On each steered front wheel of a robotic mower, a cast leg carries the hub motor and its cable. Please design the cover that closes the open side of that leg and keeps the cable's plug from rattling. The mower has two; 40,000 a year.

Measure x inboard from the steering axis, y from the leg's middle, z from the ground.

- The leg is a channel 45 mm wide, from x = 37 to 58, with its foot at z = 48 and its hollow open up to z = 171. Both corners of its foot are cut off, from y = ±11 at z = 48 to y = ±21.5 at z = 60. Its top slopes down toward the open side: z = 177 at x = 37, 175 at x = 40, 165 at x = 52 and 154 at x = 58. Its floor is at x = 42 and has two 3.4 mm holes at y = ±11, z = 130, for 2.9 mm screws from the wheel side.
- The plug is 9 mm in diameter and 36 mm long. It stands upright at x = 58, centred at z = 106.
- The cover steers with the leg, up to 75° each way, under a housing whose underside falls from z = 186 at 45 mm from the axis to z = 140 at 112 mm.

Keep above z = 40. Expect wet grass, stones and a hose.

A shallow box does this job, moulded in ASA with a 2.5 mm skin, since it bears no load but takes sun and stones. It is 53 mm wide and slips over the 45 mm leg with 1.5 mm to spare on each side at its rim, and about 1 mm at the leg's open edge, since its walls draw in with the draft.

The back stands at x = 66, which leaves 1 mm behind the plug. Two jaws rise from it, 8.7 mm apart, and squeeze the 9 mm plug. They reach 2.5 mm past its middle, so they grip it at its widest. Their faces are straight, without a lip: friction alone holds the plug, and it can still be pulled out by hand.

The top is rounded with a radius of about 37 mm. A square top would strike the sloping housing as the wheel steers; the curve clears it by about 2 mm at the closest angle.

Two 6 mm bosses stand on the channel's floor and take the screws from the wheel side, so the visible face has no holes. The lower edge ends at z = 43. Jaws, bosses and skin all draw in one direction.

The part in build123d (millimetres):

```python
"""Arm cover. Closes the cable way of the leg, and holds the hub motor's in-line plug."""

import math
from build123d import *

SUB, SIDES = Mode.SUBTRACT, (1, -1)  # left, right
SKIN = 2.5
DRAFT = 0.0125
CORNER_R = 1.25
SMALL_BOSS = 6
SMALL_PILOT = 2.3
CONNECTOR = (9, 36)  # a mated pair of round in-line plugs, keyed and sealed
LEG_X = (37, 58)
LEG_FLOOR_X = 42
ARM_COVER_X = 66
ARM_COVER_HALF = 26.5
ARM_COVER_SCREW = (11, 130)
HUB_PLUG = (58, 0, 106)


def beside(point):
    """A place (y, z) and its mirror image at -y."""
    return [(side * point[0], point[1]) for side in SIDES]


def oblong(x0, x1, y0, y1, r):
    return [(x1, y0, r), (x1, y1, r), (x0, y1, r), (x0, y0, r)]


def within(frames, points):
    """The places of points (x, y) in each of the frames."""
    return [frame.location * Pos(x, y) for frame in frames for x, y in points]


AHEAD = Plane((0, 0, 0), x_dir=(0, 1, 0), z_dir=(1, 0, 0))  # sections (y, z), lofted along x
HUB_PLUG_FRAME = Plane(HUB_PLUG, x_dir=(0, 0, 1), z_dir=(-1, 0, 0))


def outline(corners, inset=0.0, z=0.0):
    """The sketch through counter-clockwise corners (x, y, radius), drawn in by inset, at height z."""
    points, edges, arcs = [Vector(x, y, z) for x, y, _ in corners], [], []
    for before, here, after, (_, _, r) in zip(points[-1:] + points, points, points[1:] + points[:1], corners):
        a, b = (here - before).normalized(), (after - here).normalized()
        turn = math.atan2(a.cross(b).Z, a.dot(b))
        way, inward = math.copysign(1, turn), Vector(-a.Y - b.Y, a.X + b.X).normalized()
        tip, r = here + inward * (inset / math.cos(turn / 2)), max(r - way * inset, 0.3)
        run = r * math.tan(abs(turn) / 2)
        arcs.append((tip - a * run, tip + inward * (way * r * (1 / math.cos(turn / 2) - 1)), tip + b * run))
    for arc, following in zip(arcs, arcs[1:] + arcs[:1]):
        edges += [Edge.make_three_point_arc(*arc), Edge.make_line(arc[2], following[0])]
    return Face(Wire(edges))


def drafted(corners, *levels, mode=Mode.ADD, at=Plane.XY):
    """A ruled loft of one outline through levels (z, inset)."""
    loft([at * outline(corners, inset, z) for z, inset in levels], ruled=True, mode=mode)


def turned(*profile, places=((0, 0),), mode=Mode.ADD):
    """A body of revolution through points (radius, z), at each of the places; a third number rounds that corner."""
    section = Face(Wire.make_polygon([(r, 0, z) for r, z, *_ in profile]))
    for r, z, blend in (point for point in profile if any(point[2:])):
        section = section.fillet_2d(blend, section.vertices().sort_by_distance((r, 0, z))[:1])
    with Locations(*places):
        add(Solid.revolve(section, 360, Axis.Z), mode=mode)


def sharp_edges(part, way):
    """The edges at which a solid's faces meet at more than 33 degrees: its inside corners (1), or its outside ones (-1)."""
    normals, found = {}, ShapeList()
    for face in part.faces():
        for edge in face.edges():
            normal = face.normal_at(edge @ 0.5)
            other = normals.setdefault(edge, normal)
            if normal.get_angle(other) > 33 and way * normal.cross(edge % 0.5).dot(other) > 0:
                found.append(edge)
    return found.sort_by(lambda edge: tuple(round(v, 2) for v in edge @ 0.5))


def round_corners(body, way, radius, where=lambda middle: True):
    """Rounds the inside corners of a moulding (1), or the edges of its hollow (-1), that have their middle there."""
    fillet([edge for edge in sharp_edges(body.part, way) if where(edge @ 0.5)], radius)


def posts(places, root, tip, d, mode=Mode.ADD, draft=DRAFT):
    """Bosses of diameter d at their tip, with draft toward the root."""
    turned((0, root), (d / 2 + abs(tip - root) * draft, root), (d / 2, tip), (0, tip), places=places, mode=mode)


def pilots(places, mouth, floor, d):
    """Cored holes of diameter d at their mouth, with half a degree of draft."""
    turned((0, mouth), (d / 2, mouth), (d / 2 - abs(floor - mouth) * 0.009, floor), (0, floor), places=places, mode=SUB)


def plug_fork(frame, root):
    """Two jaws that rise from z = root of a frame and squeeze an in-line plug that lies along its x."""
    half = CONNECTOR[0] / 2 - 0.15
    for side in SIDES:
        drafted(oblong(-7, 7, *sorted((side * half, side * (half + 1.4))), 0.5), (root, -0.08), (2.5, 0.05), at=frame)


def arm_cover_form(inset):
    half, x = ARM_COVER_HALF, ARM_COVER_X - inset
    drafted([(half, 43, 22), (half, 182.5, 4), (-half, 182.5, 4), (-half, 43, 22)], (LEG_X[0] - bool(inset), inset), (x - 2, inset + 0.5), (x, inset + 2.2), at=AHEAD)
    with BuildSketch(Plane.XZ) as side:
        with BuildLine():
            Polyline((30, 182 - inset), (30, 30), (x + 1, 30), (x + 1, 146))
            RadiusArc((x + 1, 146), (30, 182 - inset), -(37.1 - inset))
        make_face()
    extrude(side.sketch, 30, both=True, mode=Mode.INTERSECT)


screws = within([AHEAD], beside(ARM_COVER_SCREW))
with BuildPart() as room:
    arm_cover_form(SKIN)
    round_corners(room, -1, CORNER_R, lambda p: p.X > LEG_X[0])
    posts(screws, ARM_COVER_X, LEG_FLOOR_X, SMALL_BOSS, SUB)
with BuildPart() as cover:
    arm_cover_form(0)
    add(room.part, mode=SUB)
    plug_fork(HUB_PLUG_FRAME, HUB_PLUG[0] + 1 - ARM_COVER_X)
    pilots(screws, LEG_FLOOR_X, ARM_COVER_X - 3, SMALL_PILOT)

result = cover.part
```
